This section joins a motor's magnet tube to its tachometer housing, and holds two brush holders and the fixed bearing. z runs rearward from the tube's end face.

- Tube: 66 mm outside, 59 mm bore, with magnets inside that end at z -3; a pin at radius 31, 50 degrees, stands 1.8 mm out.
- Tachometer housing: meets at z 27, 63.2 mm outside, 57 mm bore; 1.6 mm pin hole at radius 30, 50 degrees.
- Bearing 608 (22 x 7): rear face at z 27.5, held both ways, 42 N radial. A 14 mm hub turns behind it, from z 28.2, and a 25 mm winding from z 29.7.
- Commutator: 20 mm across, z 3 to 17.
- Brush holders: seats at y ±29.5, z 11; shanks 10.85 mm; 1.6 mm pegs at x -5.8, z 6 (+y) and z 16 (-y).
- 6-32 screws on the x axis at radius 25: from the front to z 20, from the rear to z 22.

Indoors; 3,000 a year.

A cup with a bearing boss, two lugs and two flat pads inside would be mostly swarf if cut from bar. At 3,000 a year a die pays, so it is an A380 casting, open to the front, with 2 degrees of draft inside and more on the bosses.

Machining is kept to the joints, seats and holes. The front spigot is 58.95 mm and the rear register 56.95 mm. The bearing bore of 22 mm ends on a shoulder at z 27.5, with a groove in front of the bearing for a circlip. The shoulder's 17 mm hole clears the hub, and the shoulder touches only the outer ring.

Each holder gets a milled flat, an 11 mm hole and a small peg hole that keeps the brush square. The pads thicken the wall to about 4 mm there.

The two lugs start at z 12.5 and are tapped right through. The front screw has 7.5 mm of thread and the rear one 6.9 mm, with 2 mm between their tips, so one hole serves both.

CAD program (build123d, mm):

```python
"""Brush housing."""

import math
from collections import namedtuple
from build123d import *
from build123d.topology import topo_explore_connected_faces

Thread = namedtuple("Thread", "d pitch drill")
UNC6 = Thread(3.51, 0.794, 2.7)
SPIGOT_PLAY = 0.05
LEAD_IN = 0.5
EDGE = 0.3
FRAME_D, FRAME_BORE = 66, 59
PLATE_T = 8
TUBE_L = 58.5
BRUSH_HOUSING_L = 27
TUBE_Z = PLATE_T
BRUSH_HOUSING_Z = TUBE_Z + TUBE_L
SPIGOT_D = FRAME_BORE - SPIGOT_PLAY
SPIGOT_L = 2.5
REGISTER_D, REGISTER_L = 57, 2  # between the two castings
SEAM_D = 63.2
BOLT_R = 25
PIN_D, PIN_L, PIN_OUT, PIN_HOLE, PIN_DEPTH, PIN_ANGLE = 1.5, 5, 1.8, 1.6, 2.2, 50
TUBE_PIN_R, SEAM_PIN_R = 31, 30
BEARING_D = 22
BEARING_W = 7
REAR_BEARING_Z = 87
CIRCLIP_D = 23
CIRCLIP_GROOVE_W = 1.1
STOCK, INSIDE_DRAFT, BOSS_DRAFT, CAST_FILLET, ROOT_R = 0.5, 2, 3.5, 1.5, 0.6
BAND_L, BAND_STEP_D = 2.7, 64.6
BRUSH_MOUTH_D, BRUSH_FLOOR = 55.8, 25.5
BOSS_D, BOSS_FRONT, SHOULDER_HOLE = 28, 18, 17  # rear bearing boss
LUG_W, LUG_FRONT = 6.4, 12.5  # tapped through for a tie bolt and a rear screw
PAD_W = 15
BRUSH_PAD_Y = 25.8
FLAT_W = 16
MOTOR_BRUSH_Z = 77.5
MOTOR_SEAT_Y = 29.5
SHANK_HOLE = 11
PEG_AT = (-5.8, 5)
PEG_L = 1.5
PEG_HOLE = 1.8
ON_FLOOR = (Align.CENTER, Align.CENTER, Align.MIN)


def slope(degrees):
    return math.tan(math.radians(degrees))


def polar(r, degrees):
    return r * math.cos(math.radians(degrees)), r * math.sin(math.radians(degrees))


def section(points, rounds=()):
    """Half section of a round piece through (radius, z) points; rounds: (point's index, radius)."""
    with BuildSketch(Plane.XZ) as half:
        Polygon(*points, align=None)
        for k, radius in rounds:
            fillet(half.vertices().sort_by_distance((*points[k], 0))[0], radius)
    return half.sketch


def ring_section(bore, d, z0, z1, edge=0.0):
    """Half section of a ring, with all four edges broken."""
    with BuildSketch(Plane.XZ) as half:
        with Locations(((bore + d) / 4, (z0 + z1) / 2)):
            Rectangle((d - bore) / 2, z1 - z0)
        if edge:
            chamfer(half.vertices(), edge)
    return half.sketch


def drilled(d, depth, thread=None, thread_l=0):
    """A blind hole from z = 0 downward, with the drill's point and its thread."""
    mouth = [(thread.d / 2, 0), (thread.d / 2, -thread_l), (d / 2, -thread_l)] if thread else [(d / 2, 0)]
    with BuildPart() as hole:
        revolve(section([(0, 0), *mouth, (d / 2, -depth), (0, -depth - d / 2 / slope(59))]), Axis.Z)
    return hole.part


def facing_front(r, angle, z):
    """A place on a face that looks toward the front."""
    return Pos(*polar(r, angle), z) * Rot(180, 0, 0)


def wall_boss(inner, outer, width):
    """Outline of a rib or boss along x, round at its inner end, that runs out into the wall."""
    with BuildSketch() as boss:
        with Locations((inner + width / 2, 0)):
            Circle(width / 2)
            Rectangle(outer - inner - width / 2, width, align=(Align.MIN, Align.CENTER))
    return boss.sketch


def drafted(outline, z0, z1, draft):
    """The outline at z0, which grows by the draft on its way to z1."""
    with BuildPart() as prism:
        extrude(Plane.XY.offset(z0) * outline, abs(z1 - z0), dir=(0, 0, math.copysign(1, z1 - z0)), taper=-draft)
    return prism.part


def inside_corners(casting):
    return casting.edges().filter_by(lambda edge: len(topo_explore_connected_faces(edge)) == 2 and edge.is_interior)


def holder_pad(y):
    with BuildSketch() as pad:
        with Locations((0, y + PAD_W / 2)):
            RectangleRounded(PAD_W, PAD_W, CAST_FILLET)
    return pad.sketch


def holder_seats(y, z):
    """What the mill takes for two brush holders: a flat, a reamed hole with its lead-in, and a hole for the peg."""
    r, deep = SHANK_HOLE / 2, 7
    with BuildPart() as seat:
        Box(FRAME_D, FLAT_W, FLAT_W, align=ON_FLOOR)
        revolve(section([(0, 0), (r + EDGE, 0), (r, -EDGE), (r, -deep), (0, -deep)]), Axis.Z)
        with Locations(PEG_AT):
            add(drilled(PEG_HOLE, PEG_L + LEAD_IN))
    return [holder_plane(y, z, side) * seat.part for side in (1, -1)]


def holder_plane(y, z, side):
    return Location(Plane((0, side * y, z), x_dir=(1, 0, 0), z_dir=(0, side, 0)))


BRUSH_HOUSING_END = BRUSH_HOUSING_L + REGISTER_L
BEARING_SHOULDER = REAR_BEARING_Z + BEARING_W - BRUSH_HOUSING_Z


def brush_housing_casting():
    """As it leaves the die, which parts on the front of the band."""
    band, spigot, register = FRAME_D / 2 + STOCK, SPIGOT_D / 2 + STOCK, REGISTER_D / 2 + STOCK
    front, rear, boss_front, shoulder = -SPIGOT_L - STOCK, BRUSH_HOUSING_END + STOCK, BOSS_FRONT - STOCK, BEARING_SHOULDER - STOCK
    lean, mouth, seat, hole = slope(BOSS_DRAFT), BRUSH_MOUTH_D / 2, BEARING_D / 2 - EDGE, SHOULDER_HOLE / 2 - STOCK
    outside = [(spigot, front), (spigot + 0.2, -STOCK), (band + 0.2, -STOCK), (band, BAND_L), (BAND_STEP_D / 2, BAND_L), (SEAM_D / 2, BRUSH_HOUSING_L + STOCK),
               (register + 0.2, BRUSH_HOUSING_L + STOCK), (register, rear)]
    bore = [(hole - 0.2, rear), (hole, shoulder), (seat - lean * (shoulder - boss_front), shoulder), (seat, boss_front)]
    inside = [(BOSS_D / 2, boss_front), (BOSS_D / 2 + lean * (BRUSH_FLOOR - boss_front), BRUSH_FLOOR), (mouth - slope(INSIDE_DRAFT) * (BRUSH_FLOOR - front), BRUSH_FLOOR), (mouth, front)]
    with BuildPart() as bosses:
        with PolarLocations(0, 2):
            add(drafted(wall_boss(BOLT_R - LUG_W / 2, mouth + 1, LUG_W), LUG_FRONT, BRUSH_FLOOR + 1, BOSS_DRAFT - 0.5))
            add(drafted(holder_pad(BRUSH_PAD_Y), 1, BRUSH_FLOOR + 1, INSIDE_DRAFT))
        Cylinder(mouth + 0.5, BRUSH_HOUSING_L, align=ON_FLOOR, mode=Mode.INTERSECT)
    with BuildPart() as casting:
        revolve(section(outside + bore + inside, [(13, CAST_FILLET), (14, CAST_FILLET)]), Axis.Z)
        add(bosses.part)
        fillet(inside_corners(casting.part), ROOT_R)
    return casting.part


def brush_housing_front():
    spigot = SPIGOT_D / 2
    return [(spigot - LEAD_IN, -SPIGOT_L), (spigot, LEAD_IN - SPIGOT_L), (spigot, 0), (FRAME_D / 2 - EDGE, 0), (FRAME_D / 2, EDGE)]


def brush_housing_rear():
    register = (REGISTER_D - SPIGOT_PLAY) / 2
    return [(SEAM_D / 2 - EDGE, BRUSH_HOUSING_L), (register, BRUSH_HOUSING_L), (register, BRUSH_HOUSING_END - LEAD_IN), (register - LEAD_IN, BRUSH_HOUSING_END)]


def bearing_seat():
    seat = BEARING_D / 2
    return [(seat + LEAD_IN, BOSS_FRONT), (seat, BOSS_FRONT + LEAD_IN), (seat, BEARING_SHOULDER), (SHOULDER_HOLE / 2, BEARING_SHOULDER), (SHOULDER_HOLE / 2, BRUSH_HOUSING_END)]


groove, r, clear = BEARING_SHOULDER - BEARING_W, FRAME_D / 2, BOSS_D / 2 + 2
turned = brush_housing_front() + [(r, BRUSH_HOUSING_L - EDGE - r + SEAM_D / 2)] + brush_housing_rear() + bearing_seat()[::-1] + [(clear, BOSS_FRONT), (clear, -SPIGOT_L)]
with BuildPart() as housing:
    add(brush_housing_casting())
    revolve(section(turned), Axis.Z, mode=Mode.INTERSECT)
    revolve(ring_section(BEARING_D - 1, CIRCLIP_D, groove - CIRCLIP_GROOVE_W, groove), Axis.Z, mode=Mode.SUBTRACT)
    add(holder_seats(MOTOR_SEAT_Y, MOTOR_BRUSH_Z - BRUSH_HOUSING_Z), mode=Mode.SUBTRACT)
    with Locations((0, 0, LUG_FRONT)), PolarLocations(BOLT_R, 2):
        Cylinder(UNC6.d / 2, BRUSH_HOUSING_END - LUG_FRONT, align=ON_FLOOR, mode=Mode.SUBTRACT)
    with Locations(facing_front(TUBE_PIN_R, PIN_ANGLE, 0)):
        add(drilled(PIN_HOLE, PIN_DEPTH), mode=Mode.SUBTRACT)
    with Locations((*polar(SEAM_PIN_R, PIN_ANGLE), BRUSH_HOUSING_L)):
        add(drilled(PIN_D, PIN_L - PIN_OUT), mode=Mode.SUBTRACT)

result = housing.part
```
